The oil and fuel tanks of an orchard platform are welded from 2 mm mild steel sheet, far too thin to thread. Please design the threaded connection for their hose unions, fuel cock, level sender and drain plugs: eight per machine, 320 a year.

All fittings have an M22 x 1.5 stud 12 mm long, a hexagon 27 mm across flats, and a captive seal that presses on a flat face to ISO 9974. Taking the tank's outer surface as zero, the sealing face stands 8 mm out at six places. At the two drains it lies flush.

Pressure is only the head of liquid, but the joints see vibration and repeated spanner work. They must stay tight to oil and diesel.

The sheet needs a local thick ring that can be welded in and hold a full thread. I turn it from S235 bar, which welds readily to the tank.

The outside diameter is 32 mm. The fitting's hexagon is 31.2 mm over its corners, so it sits wholly on the face, and a 5 mm land surrounds the thread for the seal. The length is 16 mm: the 12 mm stud goes fully home with 4 mm to spare.

The M22 x 1.5 thread runs right through. This makes tapping simple and leaves the way open for flow, a strainer or the sender's tube.

Leaks would come from a face that is not square to the thread, so facing, drilling and tapping are done in one chucking.

One length serves every position. At the drains that costs something: the ring stands 14 mm above the tank's inner floor, and that depth does not drain. The face is flush there, so a weld bead outside would run onto it and lift the hexagon off its seat. These two rings must be welded from inside, before the tank is closed.

The part in build123d (millimetres):

```python
"""Tank port, from its sealing face at z = 0; z points into the tank.

The tank's outer surface lies at z = 8, and at the drains at z = 0.
"""

from collections import namedtuple
from functools import cache
from build123d import *

Z = Vector(0, 0, 1)
Pipe = namedtuple("Pipe", "d wall")
PORTS = {"Tank port": (32, 22, 1.5), "Suction port": (48, 36, 2)}
PORT_L = 16


def at(origin, z=Z, x=None):
    return Location(Plane(origin=origin, x_dir=x, z_dir=z))


def outline(*corners):
    """A sketch through corners (x, y), or (x, y, radius) where they are rounded."""
    with BuildSketch(mode=Mode.PRIVATE) as sketch:
        Polygon(*[corner[:2] for corner in corners], align=None)
        for x, y, radius in (corner for corner in corners if len(corner) == 3):
            fillet(sketch.vertices().sort_by_distance((x, y, 0))[0], radius)
    return sketch.sketch


def spin(profile, way=Z, start=(0, 0, 0), mode=Mode.ADD):
    """Revolves a profile of (radius, distance along the axis)."""
    revolve(at(start, way) * (Plane.XZ * outline(*profile)), Axis(start, way), mode=mode)


def pipe(size, length):
    spin([(size.d / 2 - size.wall, 0), (size.d / 2, 0), (size.d / 2, length), (size.d / 2 - size.wall, length)])


@cache
def make_port(name):
    outside, d, _ = PORTS[name]
    with BuildPart() as port:  # for a stud end to ISO 9974, sealed on the face
        pipe(Pipe(outside, (outside - d) / 2), PORT_L)
    return port.part


result = make_port('Tank port')
```
